- Job: the foot of a welded pedestal that carries a palletizing robot. It spreads the pedestal's load to its bolts.
- Datum: the pedestal's vertical axis.
- Above: a square steel box, 640 mm outside with 12 mm walls, is welded on. So are ribs 20 mm thick: four a side at ±85 and ±255 mm, reaching 510 mm from the axis, and one on each diagonal, reaching 629 mm. On one side a 10 mm kick plate stands 510 to 520 mm from the axis.
- Below: a floor plate with sixteen M20 threads at (±470, ±170), (±170, ±470), (±470, ±345) and (±345, ±470) mm.
- Load: a tilting moment of 30 kN m from any side, and about 1.8 t of weight.
- Indoors, hosed down.
- 500 a year.

The plate must reach past the ribs and the bolts, so it is 1,060 mm square. Its corners are clipped by 90 mm, which still leaves 57 mm beyond the diagonal ribs.

The moment pulls hardest on a bolt at (470, 345) mm, 583 mm from the axis, when the pedestal tilts straight away from it: 30 kN m x 0.583 / 2.36 m² = 7.4 kN. Its lever to the box's rounded corner is 159 mm. A strip 170 mm wide and 25 mm thick would bear that with about 66 MPa even without ribs, so S235 of 25 mm is ample and welds easily.

The outline is laser-cut. The sixteen 22 mm holes are drilled in a jig, so that they meet the floor plate's threads. A 500 mm hole in the middle saves 39 kg and leaves 58 mm of plate inside the box wall for the weld. Each edge has three notches, 70 mm wide and 24 mm deep. The plate is painted with the finished weldment.

The part in build123d (millimetres):

```python
"""Foot plate."""

from collections import namedtuple
from build123d import *

CLEARANCE = {3: 3.4, 4: 4.5, 5: 5.5, 6: 6.6, 8: 9, 10: 11, 12: 13.5, 16: 17.5, 20: 22, 24: 26}


def face_z(z, out=1, x=0, y=0):
    """A face across Z that looks toward out; its own x runs along X."""
    return Plane((x, y, z), x_dir=(1, 0, 0), z_dir=(0, 0, out))


def corners(x, y):
    return [(x, y), (-x, y), (-x, -y), (x, -y)]


def outline(points, plane=Plane.XY):
    """A face within points (x, y) or (x, y, corner radius)."""
    face = Face(Wire.make_polygon([p[:2] for p in points]))
    for x, y, radius in (p for p in points if len(p) > 2 and p[2]):
        face = face.fillet_2d(radius, [face.vertices().sort_by_distance((x, y, 0))[0]])
    return plane * (face if face.normal_at().Z > 0 else -face)


def octagon(a, b, c, d, r=0):
    """Corners at (+-a, +-b) and (+-c, +-d)."""
    return [(a, -b, r), (c, -d, r), (c, d, r), (a, b, r), (-a, b, r), (-c, d, r), (-c, -d, r), (-a, -b, r)]


Holes = namedtuple("Holes", "face spots d depth thread length pitch reamed", defaults=(0, 0, 0, False))


def sink(*patterns):
    drills = []
    for holes in patterns:
        steps = [(holes.thread, 0), (holes.thread, -holes.length), (holes.d, -holes.length)] if holes.thread else [(holes.d, 0)]
        drill = Solid.revolve(outline([(0, 0), *((d / 2, z) for d, z in steps), (holes.d / 2, -holes.depth), (0, -holes.depth)], Plane.XZ), 360, Axis.Z)
        drills += seats(holes.face, holes.spots, piece=drill)
    if drills:
        add(drills, mode=Mode.SUBTRACT)


def seats(face, spots, height=0, piece=None):
    """The places at that height over spots of a face, or a piece in each of them."""
    places = [face.location * Pos(x, y, height) for x, y in spots]
    return [place * piece for place in places] if piece else places


FOOT_W, FOOT_T, FOOT_CLIP, FOOT_HOLE = 1060, 25, 90, 500
FOOT_NOTCH = (70, 24)
ANCHOR_SPOTS = [*corners(470, 170), *corners(170, 470), *corners(470, 345), *corners(345, 470)]
FOOT_HOLES = [Holes(face_z(FOOT_T), ANCHOR_SPOTS, CLEARANCE[20], FOOT_T)]

half = FOOT_W / 2
with BuildPart() as plate:
    with BuildSketch():
        add(outline(octagon(half - FOOT_CLIP, half, half, half - FOOT_CLIP, 10)))
        Circle(FOOT_HOLE / 2, mode=Mode.SUBTRACT)
        with PolarLocations(half, 4, 90), Locations((0, -345), (0, 0), (0, 345)):
            RectangleRounded(2 * FOOT_NOTCH[1], FOOT_NOTCH[0], 8, mode=Mode.SUBTRACT)
    extrude(amount=FOOT_T)
    sink(*FOOT_HOLES)

result = plate.part
```
